- Grips the metal cap of a fuse tube from both sides. It steadies the cap and shares up to 200 A with a spring contact at the cap's end.
- Datum: top of a copper strap, midway between two M5 screws at y ±7; x runs along the tube toward its hinge.
- The cap's axis is 49 mm above the strap. The cap is 32 mm across from x 0.5 to 11.5. Outward of that it narrows to 30 mm.
- It comes in from above on every closing, not quite centred.
- Cable pull can draw it back 3 mm toward the hinge, and the grip must last. When the fuse blows it slides about 18 mm that way and must be free.
- Neighbours: a guide plate at x 13.5, the spring contact at x −14.5.
- Rain and salt; 3,000 a year.

The grip has to survive 3 mm of slip and be gone by 18 mm, so the overlap along the tube is the first choice. The jaws are 13 mm wide and cover 6 mm of the cap's full diameter. The rest stands 1 mm clear of the narrower part. After 3 mm of cable pull, 3 mm still holds.

One U of 2 mm phosphor bronze makes both legs. It springs, and it conducts through 2 × 13 × 2 = 52 mm². Each leg pushes with about 24 N per mm that it is spread (3 × 110,000 × 8.7 / 49³). Upright legs, 32 mm apart, would touch the cap but not grip it. So the legs lean in, and when free they stand 31 mm apart at the height of the cap's axis. The cap spreads each by 0.5 mm, for about 12 N, and once it has slid, its narrower part is free by 0.5 mm on each side. An error of 1° in a bend would move a leg by 0.9 mm there, so after bending the gap is set with a gauge, to within 0.3 mm. The lips flare to a 39 mm mouth, and a cap 3.5 mm off centre still enters.

The strip is cut and bent with inner radii of 4 mm, twice its thickness. The screw holes end just over 2 mm from the bends and would be pulled oval, so they are drilled afterwards. The bronze is left bare.

The part in build123d (millimetres):

```python
"""Contact jaws, drawn free; the cap spreads the legs."""

from build123d import *

M5_HOLE = 5.5
FERRULE_D = 32
SPRING_T, SPRING_R = 2, 4
JAW_W = 13
JAW_H = 55
JAW_LIP = (4, 8)
JAW_SCREW_Y = 7
CAP_Z = 49
JAW_GAP = 31  # between the free legs, at the height of the cap's axis


def outline(*corners):
    """A face through corners (x, y) or (x, y, radius)."""
    with BuildSketch() as sketch:
        with BuildLine():
            FilletPolyline(*[c[:2] for c in corners], radius=[c[2] if c[2:] else 0 for c in corners], close=True)
        make_face()
    return sketch.sketch


def beside(line, distance):
    """The polyline that runs at this distance on the left of line."""
    left = [(Vector(b) - Vector(a)).normalized().rotate(Axis.Z, 90) for a, b in zip(line, line[1:])]
    return [tuple(Vector(p) + (a + b) * (distance / (1 + a.dot(b))))[:2] for p, a, b in zip(line, left[:1] + left, left + left[-1:])]


def strip(line, t, *radii):
    """Section of a bent strip that lies on the left of line, with the inner radius of each bend."""
    near, far = list(line), beside(line, t)
    for i, r in enumerate(radii, 1):
        left = (Vector(line[i]) - Vector(line[i - 1])).cross(Vector(line[i + 1]) - Vector(line[i])).Z > 0
        near[i], far[i] = (*near[i], r + t * left), (*far[i], r + t * (not left))
    return outline(*near, *far[::-1])


half = FERRULE_D / 2 + SPRING_T
side = [(half, 0), (half, JAW_H), (half + JAW_LIP[0], JAW_H + JAW_LIP[1])]
lean = (FERRULE_D - JAW_GAP) / 2 / CAP_Z
side = [(y - lean * z, z) for y, z in side]
with BuildPart() as jaws:
    with BuildSketch(Plane.YZ):
        add(strip([(-y, z) for y, z in side[::-1]] + side, SPRING_T, *[SPRING_R] * 4))
    extrude(amount=JAW_W / 2, both=True)
    with GridLocations(0, 2 * JAW_SCREW_Y, 1, 2):
        Hole(M5_HOLE / 2, SPRING_T)

result = jaws.part
```
